A reducer at the end of a robot's forearm turns the wrist. Its case sticks out in front, and I want a ring-shaped housing that closes it and keeps the grease in.

Let u = 0 be the front face of the reducer's flange, Ø234, with u toward the wrist. The case is Ø200 up to u = 50 and carries an O-ring at u = 7. Eight M5 screws come through the flange on Ø211, the first at 22.5°, and a Ø6 dowel hole lies at radius 106, 0°. The turning output is Ø170 and needs a lip seal 170 × 190 × 8. The wrist's own flange, Ø215, starts at u = 65 and turns at up to 28 rpm. For zeroing, a Ø6 pin passes from it into the housing at radius 101.5, 281°.

No outside load reaches the housing. It is seen and wiped. Make it light: it hangs far out on the arm. 150 a year.

With no load to carry, weight and sealing decide. The ring is sand-cast in A356 without a core and then turned, which gives round, concentric seats for O-ring and lip seal.

It is 64 long, so 1 mm remains to the wrist's flange. The rear bore, Ø200.08, slides over the case; its mouth is chamfered 1.5 mm deep so that it does not cut the O-ring. In front, an inner rib at Ø178 stops the lip seal as it is pressed in, and clears the case by 1 mm.

Outside, the rear rim matches the flange's Ø234 and gives the M5 threads metal. It then falls to Ø220, where about 10 mm of wall remain. A low bead runs round the front, and the zeroing hole in the front face is 9 deep. The ring is tumbled and painted for wiping.

The model, in build123d:

```python
"""Roll housing. The origin is the wrist's centre, with x along the axis toward the wrist: u = 0 lies at x = -312. Angles run from +y toward +z."""

import math
from typing import NamedTuple
from build123d import *

X, Y, Z = Vector(1, 0, 0), Vector(0, 1, 0), Vector(0, 0, 1)
CUT = Mode.SUBTRACT
PITCH = {3: 0.5, 4: 0.7, 5: 0.8, 6: 1, 8: 1.25, 10: 1.5, 12: 1.75, 14: 1, 16: 2, 20: 2.5}
LEAD_IN = 1.5
SEAT_PLAY = 0.04
DOWEL = (10, 20)
SMALL_DOWEL = (6, 16)


class Holes(NamedTuple):
    """Like holes in a face that looks along `face`. Spots are the other two coordinates at that level, or whole points if level is None."""
    face: Vector
    level: float
    spots: list
    d: float
    depth: float
    kind: str = "drill"  # or "tap", "ream"
    sunk: tuple = None  # counterbore: diameter, depth
    spare: float = 3  # pitches drilled past the thread
    pointed: bool = False
    edge: float = 0  # chamfer of the mouth

    @property
    def mouths(self):
        return [Vector(s) if self.level is None else point(self.face, self.level, *s) for s in self.spots]


class Reducer(NamedTuple):
    """A cycloidal reducer; depths count back from its output face."""
    length: float
    carrier_d: float
    pilot_d: float
    flange_d: float
    case: tuple
    flange: tuple
    case_spots: list
    case_screw: int
    carrier_spots: list
    carrier_screw: int
    bore: float
    ratio: float
    dowel_at: float  # on the carrier's x axis
    dowel: tuple = DOWEL

    @property
    def case_seat(self):
        return self.pilot_d / 2 + SEAT_PLAY

    @property
    def carrier_seat(self):
        return self.carrier_d / 2 + SEAT_PLAY


def point(axis, level, u=0, v=0):
    return Vector(level, u, v) if axis.X else Vector(u, level, v) if axis.Y else Vector(u, v, level)


def polar(r, angle, centre=(0, 0)):
    return centre[0] + r * math.cos(math.radians(angle)), centre[1] + r * math.sin(math.radians(angle))


def circle_of(count, d, start=0, centre=(0, 0)):
    return [polar(d / 2, start + 360 * k / count, centre) for k in range(count)]


def shifted(spots, centre):
    return [(u + centre[0], v + centre[1]) for u, v in spots]


def tapped(face, level, spots, size, depth):
    return Holes(face, level, spots, size, depth, "tap")


def reamed(face, level, spot, d, depth):
    return Holes(face, level, [spot], d, depth, "ream")


def dowelled(face, level, spot, dowel=DOWEL):
    """One of the two holes of a dowel that clocks a joint"""
    return reamed(face, level, spot, dowel[0], dowel[1] / 2 + 1)


FOREARM_LENGTH = 1192
REDUCER_4 = Reducer(96, 170, 200, 234, (18, 96), (68, 84), circle_of(16, 217, 11.25), 10, [polar(68, a + k) for a in (90, 270) for k in (-40, -20, 0, 20, 40)], 10, 66, 51, 68)
ZERO_SPOTS = {1: (-105, 290), 2: (202, -72), 3: (190, 5), 4: polar(101.5, 281), 5: (-120, 0), 6: (0, -80)}
ZERO_PINS = {1: 18, 2: 12, 3: 12, 4: 6, 5: 6, 6: 6}


def zeroing(axis, face, level, depth, centre=(0, 0)):
    return reamed(face, level, *shifted([ZERO_SPOTS[axis]], centre), ZERO_PINS[axis], depth)


FOREARM_END = 864
WRIST_FLANGE_R = REDUCER_4.flange_d / 2
REDUCER_4_X = FOREARM_END - FOREARM_LENGTH + REDUCER_4.flange[1]
ROLL_X = (REDUCER_4_X - REDUCER_4.flange[0], REDUCER_4_X - 4)
ROLL_SCREWS, ROLL_DOWEL, ROLL_SEAL = circle_of(8, 211, 22.5), (106, 0), (REDUCER_4.carrier_d, 190, 8)
ROLL_HOLES = {"reducer": tapped(-X, ROLL_X[0], ROLL_SCREWS, 5, 10), "dowel": dowelled(-X, ROLL_X[0], ROLL_DOWEL, SMALL_DOWEL), "zero": zeroing(4, X, ROLL_X[1], 9)}
ROLL_OUTSIDE = [(WRIST_FLANGE_R, ROLL_X[0]), (WRIST_FLANGE_R, -309), (110, -298, 10), (110, -263, 5), (112, -259, 3), (112, -252), (108, ROLL_X[1])]
ROLL_RIB_R, ROLL_RIB_X = 89, (ROLL_X[1] - 1 - ROLL_SEAL[2], REDUCER_4_X - REDUCER_4.case[0] + 1)  # the seal is pressed up to it
ROLL_INSIDE = [(ROLL_SEAL[1] / 2 + 0.5, ROLL_X[1]), (ROLL_SEAL[1] / 2, ROLL_X[1] - 1), (ROLL_SEAL[1] / 2, ROLL_RIB_X[0]), (ROLL_RIB_R, ROLL_RIB_X[0]), (ROLL_RIB_R, ROLL_RIB_X[1]), (REDUCER_4.case_seat, ROLL_RIB_X[1]),
               (REDUCER_4.case_seat, ROLL_X[0] + LEAD_IN), (REDUCER_4.case_seat + 1, ROLL_X[0])]


def outline(on, corners):
    """A polygon of (u, v) or (u, v, radius) corners."""
    corners = [c for c, before in zip(corners, [corners[-1], *corners]) if math.dist(c[:2], before[:2]) > 1e-6]
    with BuildSketch() as sketch:
        Polygon(*[c[:2] for c in corners], align=None)
        for radius in sorted({c[2] for c in corners if len(c) > 2 and c[2] > 0}):
            fillet([sketch.vertices().sort_by(lambda v, c=c: math.dist((v.X, v.Y), c[:2]))[0] for c in corners if c[2:] == (radius,)], radius)
    return on * sketch.sketch


def turned(axis, profile, centre=(0, 0), mode=Mode.ADD, start=0, arc=360):
    """Revolves (radius, level) corners about an axis."""
    origin, out = point(axis, 0, *centre), point(axis, 0, *polar(1, start))
    return revolve(outline(Plane(origin, out, out.cross(axis)), profile), Axis(origin, -Y if axis.Y else axis), arc, mode=mode)


def drill(*patterns):
    cutters = []
    for holes in patterns:
        steps = [holes.sunk] * bool(holes.sunk) + [(holes.d, holes.depth)] + [(tap_drill(holes.d), holes.depth + holes.spare * PITCH[holes.d]) for _ in range(holes.kind == "tap")]
        tops, tip = [0] + [depth for _, depth in steps], 0.3 * holes.d if holes.d > 20 or holes.pointed else 0
        (mouth, _), *wall = [(d / 2, -z) for (d, depth), top in zip(steps, tops) for z in (top, depth)]
        cutter = turned(Z, [(0, 0), (mouth + holes.edge, 0), (mouth, -holes.edge), *wall, (0, -tops[-1] - tip)], mode=Mode.PRIVATE)
        cutters += [seat * cutter for seat in seats(holes)]
    if cutters:
        add(cutters, mode=CUT)


def tap_drill(size):
    return round(size - PITCH[size] + 0.001, 1)


def seats(holes, grip=0):
    """Places at the mouths of a pattern's holes, with z out of the face; `grip` lifts them off it."""
    return [Plane(mouth + holes.face * grip, z_dir=holes.face).location for mouth in holes.mouths]


with BuildPart() as housing:
    turned(X, ROLL_OUTSIDE + ROLL_INSIDE, start=-90)
    drill(*ROLL_HOLES.values())

result = housing.part
```
